- Job: a weight on the rear end of a robot's swinging crank, offsetting the forearm. It should give at least 11 kN·m about the crank's pivot.
- Datum: the middle of the crank's upright end face. The pivot lies 1,480 mm ahead and 230 below.
- The crank offers four M20 threads, 40 deep, at ±110 across and ±120 up, and two 20 mm locating pins at ±110 on the datum's level, standing 20 proud.
- A link 160 wide and 100 thick swings in the middle plane. It pivots 230 ahead of the face and 230 below the datum, and leans back up to 55° from square to the crank.
- The crank dips 35° at the rear, and nearly 37° with its buffers pressed flat. Floor anchors then stand 1,270 below the crank's pivot.
- It is fitted by crane.
- 60 a year.

Only mass and its distance matter, so I use cast iron, the cheapest dense material, sand cast. The block is 510 wide, 420 high and reaches 720 behind the face. After its openings about 0.1 m³ is left: 700 kg at 1.85 m gives 12.7 kN·m.

Four slots, 36 wide, are cored from the front to even out the walls. A slanted notch, 120 wide, lets the link lean back. The lower rear edge is cut away by 90 × 40, because a square corner would strike the anchors with the buffers flat.

Full-length screws would be over 700 long. I sink their heads in 50 mm bores from the rear, so each grips 305 mm of iron. The raw cast floors of these bores are too rough and uneven for the heads, so each gets a spot face, 40 wide, cut from the rear. The cores stop 4 short to leave stock for it, because a sand-cast floor can lie more than 2 out. Only six small pads are milled to meet the crank. Two reamed holes hang the block on the pins while the screws go in, and four M24 threads on top take eyebolts.

The model, in CadQuery:

```python
"""Counterweight. The origin is on the crank's pivot axis, 315 to the right of the block's middle plane; x looks ahead, y to the left and z up.
The datum, the middle of the crank's end face, lies at (-1480, 315, 230)."""

import math
import cadquery as cq

CRANK_LENGTH = 1250  # from the crank's pivot to the link's
STOCK = 4  # machining stock on castings


def polar(r, angle, at=(0, 0)):
    return at[0] + r * math.cos(math.radians(angle)), at[1] + r * math.sin(math.radians(angle))


def grid_of(us, vs):
    return [(u, v) for u in us for v in vs]


def drill(d, full, core, end):
    """A stepped drill that enters the plane z = 0 from above: d wide down to full, then core wide down to end, with a conical tip."""
    profile = [(0, 1), (d / 2, 1), (d / 2, -full), (core / 2, -full), (core / 2, -end), (0, -end - 0.3 * core)]
    return cq.Workplane("XZ").polyline(profile).close().revolve(360, (0, 0), (0, 1)).val()


LINK_Y = 315
LINK_GAP = 60
PIVOT = (-CRANK_LENGTH, 0)
LINK_LEAN, LINK_ROOM = 55, 92  # how far the link leans back from square; room beside its axis
CRANK_NOSE = -1480
WEIGHT_BOLTS = grid_of((LINK_Y - 110, LINK_Y + 110), (110, 350))
WEIGHT_DOWELS = grid_of((LINK_Y - 110, LINK_Y + 110), (230,))  # the weight hangs on them while its screws go in
WEIGHT_PADS = WEIGHT_BOLTS + WEIGHT_DOWELS


def link_notch():
    """The room that the link leans back into."""
    foot = polar(LINK_ROOM, 180 + LINK_LEAN, PIVOT)
    end = polar(1000, 90 + LINK_LEAN, foot)
    return (
        cq.Workplane("XZ", origin=(0, LINK_Y, 0))
        .polyline([foot, end, (PIVOT[0], end[1]), PIVOT])
        .close()
        .extrude(LINK_GAP, both=True)
    )


WEIGHT_HALF, WEIGHT_Z, WEIGHT_END, WEIGHT_GRIP = 255, (20, 440), -2200, 305
WEIGHT_HEIGHT, WEIGHT_MIDDLE = WEIGHT_Z[1] - WEIGHT_Z[0], sum(WEIGHT_Z) / 2
WEIGHT_PLAN = [
    (CRANK_NOSE - 6, LINK_Y - WEIGHT_HALF + 50),
    (CRANK_NOSE - 90, LINK_Y - WEIGHT_HALF),
    (-2010, LINK_Y - WEIGHT_HALF),
    (WEIGHT_END, LINK_Y - 170),
    (WEIGHT_END, LINK_Y + 170),
    (-2010, LINK_Y + WEIGHT_HALF),
    (CRANK_NOSE - 90, LINK_Y + WEIGHT_HALF),
    (CRANK_NOSE - 6, LINK_Y + WEIGHT_HALF - 50),
]
WEIGHT_SLOTS = [(step, end) for side in (1, -1) for step, end in ((side * 55, WEIGHT_END + 44), (side * 165, WEIGHT_END + 110))]  # cored from the front to even walls

weight = (
    cq.Workplane("XY", origin=(0, 0, WEIGHT_Z[0]))
    .polyline(WEIGHT_PLAN)
    .close()
    .extrude(WEIGHT_HEIGHT)
    .edges("|Z")
    .fillet(25)
    .faces("|Z")
    .edges()
    .fillet(14)
)

# the pads
weight = weight.union(cq.Workplane("YZ", origin=(CRANK_NOSE - 10, 0, 0)).pushPoints(WEIGHT_PADS).circle(35).extrude(10))

for step, end in WEIGHT_SLOTS:
    slot = (
        cq.Workplane("YZ", origin=(end, LINK_Y + step, WEIGHT_MIDDLE))
        .rect(36, WEIGHT_HEIGHT - 88)
        .extrude(CRANK_NOSE - end)
        .edges("|X")
        .fillet(17)
    )
    weight = weight.cut(slot)

hollow = (
    cq.Workplane("YZ", origin=(WEIGHT_END + 42, LINK_Y, WEIGHT_MIDDLE))
    .rect(300, WEIGHT_HEIGHT - 92)
    .extrude(38)
    .edges("|X")
    .fillet(17)
)
weight = weight.cut(hollow).cut(link_notch())

# clears the anchors with the buffers pressed flat
anchor_room = (
    cq.Workplane("XZ")
    .polyline([(WEIGHT_END - 9, WEIGHT_Z[0] + 44), (WEIGHT_END + 99, WEIGHT_Z[0] - 4), (WEIGHT_END - 9, WEIGHT_Z[0] - 4)])
    .close()
    .extrude(-2 * LINK_Y)
)
weight = weight.cut(anchor_room)

side_pocket = cq.Workplane("XZ", origin=(-1660, LINK_Y + 165, 200)).circle(50).extrude(-(WEIGHT_HALF + 1 - 165))
weight = weight.cut(side_pocket)

# the screws' holes, the spot faces under their heads, and the cast openings behind
head = CRANK_NOSE - WEIGHT_GRIP
for d, start, end in [
    (22, CRANK_NOSE + 1, head - 1),
    (40, head, head - STOCK - 1),
    (50, head - STOCK, WEIGHT_END - 1),
]:
    weight = weight.cut(cq.Workplane("YZ", origin=(start, 0, 0)).pushPoints(WEIGHT_BOLTS).circle(d / 2).extrude(end - start))

# reamed 20 for half of a dowel
dowel_drill = drill(20, 22.5, 19.6, 23)
weight = weight.cut(
    cq.Workplane("YZ", origin=(CRANK_NOSE, 0, 0))
    .pushPoints(WEIGHT_DOWELS)
    .eachpoint(lambda loc: dowel_drill.moved(loc), True)
)

# tapped M24, 40 deep
tap_drill = drill(24, 40, 21, 49)
weight = weight.cut(
    cq.Workplane("XY", origin=(0, 0, WEIGHT_Z[1]))
    .pushPoints(grid_of((-1620, -1980), (LINK_Y - 218, LINK_Y + 218)))
    .eachpoint(lambda loc: tap_drill.moved(loc), True)
)

result = weight
```
